On top of a robot's mast sits a radio receiver under a plastic dome. This part closes the mast, carries the receiver and holds the dome. Angles count from straight ahead, heights from the mast's top edge.

- Mast: round tube, 25 mm outside and 21 inside, cut square. A 3.4 mm hole goes through its front wall, 14 below the top, for a 2.9 × 9.5 tapping screw.
- Dome: 90 mm across its foot, with three screw bosses on a 34 mm radius at 60°, 180° and 300°. They take 2.9 × 13 tapping screws from below and want at least 8 mm of thread.
- Receiver: stuck down on a footprint from 4 to 26 mm ahead of the axis and 20 to each side. Its 4 mm cable comes up inside the mast.
- Outdoors on a shaking vehicle; the dome must not turn or lift off.
- Five a year.

I combine a disc and a plug in one PA12 piece, printed from powder; turning it would waste most of a 90 mm bar.

The disc matches the dome's 90 mm foot and is 4 mm thick, so the 13 mm screws keep 9 mm for the bosses. Three 3.2 mm holes pass them. Their heads sit under the disc, well outside the mast. The disc's lower edge is bevelled by 1.5.

The plug is 20.6 mm across, 0.2 clear of the tube on each side, and 25 long with a chamfer to start it. A 2.3 mm pilot hole, 14 below the disc, lines up with the hole in the mast. One screw there stops both turning and lifting.

A 6 mm hole, 2 mm behind the axis, lets the cable through and ends 3 mm short of the receiver's footprint. It leaves 9.3 mm of nylon for the cross screw's thread. The 9.5 mm screw uses 7.3 of that after 2 mm of mast and 0.2 of gap, and once it has drawn the plug forward its point ends 1.8 mm short of the cable hole. With the hole on the axis, the point would stand 0.2 mm inside it, where shaking would chafe the cable on it. The pilot hole still opens into the cable hole, but the 4 mm cable cannot enter a 2.3 mm hole.

The model, in build123d:

```python
"""Dome base."""

from math import cos, radians, sin
from build123d import *

AHEAD = (1, 0, 0)
LEFT = (0, 1, 0)
BASED, HUNG = (Align.CENTER, Align.CENTER, Align.MIN), (Align.CENTER, Align.CENTER, Align.MAX)
TUBE = 25
TUBE_WALL = 2
DOME_PIN = 14
DOME_R = 42
DOME_BASE_T = 4
DOME_SCREW_R = 34


def aim(at, z, x=None):
    """A place whose z axis points along z."""
    return Location(Plane(origin=at, x_dir=x or (LEFT if abs(z[0]) > 0.9 else AHEAD), z_dir=z))


def polar(radius, count, start=0, centre=(0, 0)):
    return [(centre[0] + radius * cos(a := radians(start + 360 * k / count)), centre[1] + radius * sin(a)) for k in range(count)]


def rod(d, at, along, length, mode=Mode.ADD):
    with Locations(aim(at, along)):
        return Cylinder(d / 2, length, align=BASED, mode=mode)


def circles(d, points, mode=Mode.SUBTRACT):
    with Locations(*points):
        Circle(d / 2, mode=mode)


with BuildPart() as base:
    Cylinder(DOME_R + 3, DOME_BASE_T, align=BASED)
    chamfer(base.edges().group_by(Axis.Z)[0], 1.5)
    Cylinder(TUBE / 2 - TUBE_WALL - 0.2, 25, align=HUNG)  # spigot in the mast
    chamfer(base.edges().group_by(Axis.Z)[0], 1)
    with BuildSketch(Plane.XY.offset(DOME_BASE_T)):
        circles(3.2, polar(DOME_SCREW_R, 3, 60), Mode.ADD)
        circles(6, [(-2, 0)], Mode.ADD)  # for the cable, set back from the cross screw's point
    extrude(amount=-40, mode=Mode.SUBTRACT)
    rod(2.3, (0, 0, -DOME_PIN), AHEAD, TUBE, Mode.SUBTRACT)

result = base.part
```
